This pipe takes liquid refrigerant from a fridge's condenser to its filter drier. Both ends are brazed into copper sockets of 6.5 mm bore, with 8 mm of overlap. With the condenser socket's mouth as datum and facing along +x, the drier's mouth lies at x = 73, y = 81 mm and at the same height, facing back along -y. The pipe holds R600a at up to 10 bar and sees slight vibration from a compressor on the same deck. The yearly need is 3,000.

Copper brazes readily to both copper sockets, and soft tube bends without a special tool. Standard 6.35 mm tube leaves 0.15 mm on the diameter in the 6.5 mm bores, a gap that the brazing alloy can fill.

The wall is 0.6 mm. At 10 bar the hoop stress is about 1 x 6.35 / (2 x 0.6) = 5.3 MPa, so pressure doesn't govern.

The two mouths face each other's leg at a right angle, so one 90 degree bend in one plane joins them. Measured to the corner, the legs are 81 and 89 mm, including the 8 mm in each socket. The bend radius is 15 mm, 2.4 times the tube's diameter, which leaves straight lengths of 66 and 74 mm for the bender to grip and for the sockets.

The part in CadQuery (millimetres):

```python
"""Liquid pipe. The origin is its end in the condenser's socket, 8 mm inside the mouth that the brief measures from."""

import cadquery as cq

COIL_L = 380
COIL_X = -35
TUBE_PITCH = 32
TUBE_OUT = 25
COND_Y = 227
PIPE_D, PIPE_WALL, PIPE_R, SOCKET = 6.35, 0.6, 15, 8  # 1/4 inch tube, brazed SOCKET deep
COUPLING_L = 20
DRIER_X = 265
DRIER_Y = 292
PORT_X, PORT_V = COIL_X + COIL_L / 2 + TUBE_OUT - SOCKET, TUBE_PITCH / 2
PIPE_END_X = PORT_X + COUPLING_L - SOCKET

run_x = DRIER_X - PIPE_END_X
run_y = DRIER_Y + SOCKET - (COND_Y - PORT_V)

path = (
    cq.Workplane("XY")
    .moveTo(0, 0)
    .lineTo(run_x - PIPE_R, 0)
    .tangentArcPoint((run_x, PIPE_R), relative=False)
    .lineTo(run_x, run_y)
)

result = (
    cq.Workplane("YZ")
    .circle(PIPE_D / 2)
    .circle(PIPE_D / 2 - PIPE_WALL)
    .sweep(path)
)
```
